Holds a robotic mower's cutter unit at the height the user has set. Needed: 4,000 a year.

- Datum: middle of the face that lies under the mower's floor; z up, x toward the tail; mm.
- Cutter housing: a nylon cylinder of 76, free to slide 35 through the collar when it is released. At the highest setting its full diameter begins at z −17.
- Floor: three screw bosses at radius 52, at 0°, +70° and −70° from the tail.
- Seal gland in the floor just above, open downward from radius 38 to 40.5; the collar must keep a scraper ring in it.
- The blade guard rises to z −23.
- Set by hand with one hex key, which comes from the left side, ahead of the cylinder.
- Must hold 120 N upward, if the whole mower stands on the guard, with some grease on the cylinder.
- Wet grass and sand.

A slit ring grips a cylinder at any height with one screw. I mould it in PA6-GF30, stiff enough to clamp and free of rust.

An M5 screw at 500 N presses the ring on the cylinder with 2π × 500 = 3.1 kN in all. At a greasy friction of 0.08 that holds 250 N, twice the load. The hoop, about 3.6 × 22 mm, sees about 6 MPa of pull.

The ring is 22 mm high, 1 mm clear of the guard. Its bore is two shallow cones that meet at a waist of 76.1 mm at z −8. They release from the mould both ways, and the waist lies on the full cylinder at every setting. The top face also closes the seal's gland.

The 2 mm slit lies at the front, and the three fixing screws at the rear and sides, so the jaws can move. The clamp screw crosses two lugs 47 mm from the axis. Gussets above and below lead their bending into the ring, and a small ledge keeps the nut from turning, so one key is enough.

The model, in build123d:

```python
"""Clamp collar. Its origin is the middle of the face that lies under the mower's floor."""

import math
from build123d import *

WALL = 3
DRAFT, CORE_DRAFT = 1, 0.6  # on walls, and on ribs, bosses and cored holes
CUP_D = 76
CUP_EARS = 52
COLLAR_H, COLLAR_WAIST, COLLAR_SCREWS, CLAMP_AT, CLAMP_Z, CLAMP_LUG = 22, -8, [0, 70, -70], 47, -13, 5


def lean(height, degrees=DRAFT):
    return height * math.tan(math.radians(degrees))


def polar(r, angles):
    return [(r * math.cos(math.radians(a)), r * math.sin(math.radians(a))) for a in angles]


def turned(*profile, at=(0, 0)):
    """A body of revolution about an upright axis, from (r, z) corners."""
    outline = Wire.make_polygon([(r, 0, z) for r, z in profile])
    return Solid.revolve(Face(outline), 360, Axis.Z).translate((*at, 0))


def peg(d, tip, root, at=(0, 0), degrees=DRAFT):
    """A drafted round body, d across at its tip."""
    return turned((0, tip), (d / 2, tip), (d / 2 + lean(abs(root - tip), degrees), root), (0, root), at=at)


def rib(a, b, thick, tip, root, degrees=CORE_DRAFT):
    """A drafted wall from a to b in plan, so thick at its tip."""
    way = (Vector(*b) - Vector(*a)).normalized()
    side, wires = Vector(-way.Y, way.X), []
    for z in (tip, root):
        more = lean(abs(z - tip), degrees)
        p, q, half = Vector(*a, z) - way * more, Vector(*b, z) + way * more, thick / 2 + more
        wires.append(Wire.make_polygon([p - side * half, q - side * half, q + side * half, p + side * half]))
    return Solid.make_loft(wires, ruled=True)


def clamp_hole(d, y0, y1):
    return Solid.make_cylinder(d / 2, y1 - y0, Plane((-CLAMP_AT, y0, CLAMP_Z), z_dir=(0, 1, 0)))


r, tip = CUP_D / 2, -CLAMP_AT - 7
with BuildPart() as gussets:  # above and below the screw, from the lugs' tips to the ring
    with BuildSketch(Plane.YZ):
        for face, way in ((0, -1), (-COLLAR_H, 1)):
            Polygon(*[(y, face + way * t) for y, t in ((-22, 0), (22, 0), (22, 2.6), (0, WALL), (-22, 2.6))[::way]], align=None)
    extrude(amount=tip)
    with BuildSketch():
        Polygon((tip, CLAMP_LUG), (tip, -CLAMP_LUG), (-35, -20), (-35, 20), align=None)
    extrude(amount=-COLLAR_H, mode=Mode.INTERSECT)
with BuildPart() as collar:
    with BuildSketch():
        Circle(r + 8)
        for turn in COLLAR_SCREWS:
            with PolarLocations(CUP_EARS - 4, 1, turn):
                SlotCenterToCenter(8, 13)
        with Locations(*polar(CUP_EARS, COLLAR_SCREWS)):
            Circle(2.6, mode=Mode.SUBTRACT)
    extrude(amount=-WALL)
    add(peg(CUP_D + 7.4, -COLLAR_H, -1, degrees=0.6))
    add([rib((tip, 0), (-r, 0), 2 * CLAMP_LUG, -COLLAR_H, 0, 0), gussets.part])
    add(rib((-CLAMP_AT - 5.2, 3), (-CLAMP_AT - 5.2, CLAMP_LUG + 3), 2.2, CLAMP_Z - 4, CLAMP_Z + 4, 0))  # keeps the nut from turning
    add(turned((0, 1), (r + 0.2, 1), (r + 0.05, COLLAR_WAIST), (r + 0.2, -COLLAR_H - 1), (0, -COLLAR_H - 1)), mode=Mode.SUBTRACT)
    add([rib((tip - 5, 0), (2 - r, 0), 2, COLLAR_WAIST, z, lean_by) for z, lean_by in ((1, 0), (-COLLAR_H - 1, CORE_DRAFT))], mode=Mode.SUBTRACT)  # the slit
    add(clamp_hole(5.4, -CLAMP_LUG - 1, CLAMP_LUG + 1), mode=Mode.SUBTRACT)

result = collar.part
```
